- Holds the plug of a pool robot's cable in the robot's side, so that the plastic body takes the pull and the electrical socket doesn't.
- Worst case: the robot, full of water, is hauled out by its cable with 320 N, straight outward.
- Datum: the cable's axis, at the outer face of the body's boss. The plug's flange, 20 mm wide, 15 mm high and 4 mm thick, lies in a pocket flush with that face.
- Outside the flange the plug's sleeve is 11 mm thick, then tapers to the 8 mm cable.
- Two screw bosses with 2.7 mm holes stand 16 mm to each side.
- A cover leaves 8 mm of depth outside the face.
- The plug is moulded onto the cable, and must be exchangeable.
- Pool water; 12,000 a year.

A closed ring couldn't pass the moulded plug, so the plate is a fork. Its gap of 11.6 mm slips over the 11 mm sleeve and still laps the flange by 4.2 mm on each side.

It is stamped from 3 mm stainless 316, 44 × 20 mm, pierced and blanked in one stroke. Tumbling takes off the burr, which would cut the plug. With the screws' heads it stands about 6 mm high, within the 8 mm.

Each leg takes 160 N, about 8 mm from its screw. If the screw holds the leg flat on its boss, that bends the section at the screw hole, 16.1 × 3 mm, with 1,300 N mm, or 54 N/mm², well below the steel's yield of about 205. The strip that joins the legs beside the cable is the thinnest place, and it sets the plate's size: where the plastic bosses give, the legs tilt, and up to the whole 1,300 N mm passes to the strip. In 2 mm sheet, with a strip 3.2 mm wide, that would be 610 N/mm², three times the yield. So the sheet is 3 mm thick and the strip 5.2 mm wide, and sees 167 N/mm² at most. For this the plate reaches 11 mm from the cable's axis on the strip's side, and 9 mm on the open side. With 10 mm on both, the strip would be 4.2 mm wide and just at its yield. A pull test at 320 N has to show that the plate doesn't stay bent.

The part in build123d (millimetres):

```python
"""Clamp plate. A fork that straddles the cable and holds its plug's flange in the robot's side, so that the plastic body takes every pull."""

from build123d import *

CLEAR = {2.9: 3.2, 3.5: 3.9, 4.2: 4.6}
CLAMP_PLATE = (44, 20)
CLAMP_GAP = 11.6
CLAMP_STRIP = 5.2  # it joins the legs, and bends when their bosses give
CLAMP_SCREW_Y = 16
SHEET_T = 3

with BuildPart() as plate:
    with BuildSketch():
        with Locations((0, CLAMP_PLATE[1] / 2 - CLAMP_GAP / 2 - CLAMP_STRIP)):  # the plate reaches further on the strip's side
            RectangleRounded(*CLAMP_PLATE, 4)
        Circle(CLAMP_GAP / 2, mode=Mode.SUBTRACT)
        Rectangle(CLAMP_GAP, CLAMP_PLATE[1], align=(Align.CENTER, Align.MIN), mode=Mode.SUBTRACT)
        with GridLocations(2 * CLAMP_SCREW_Y, 0, 2, 1):
            Circle(CLEAR[3.5] / 2, mode=Mode.SUBTRACT)
    extrude(amount=SHEET_T)

result = plate.part
```
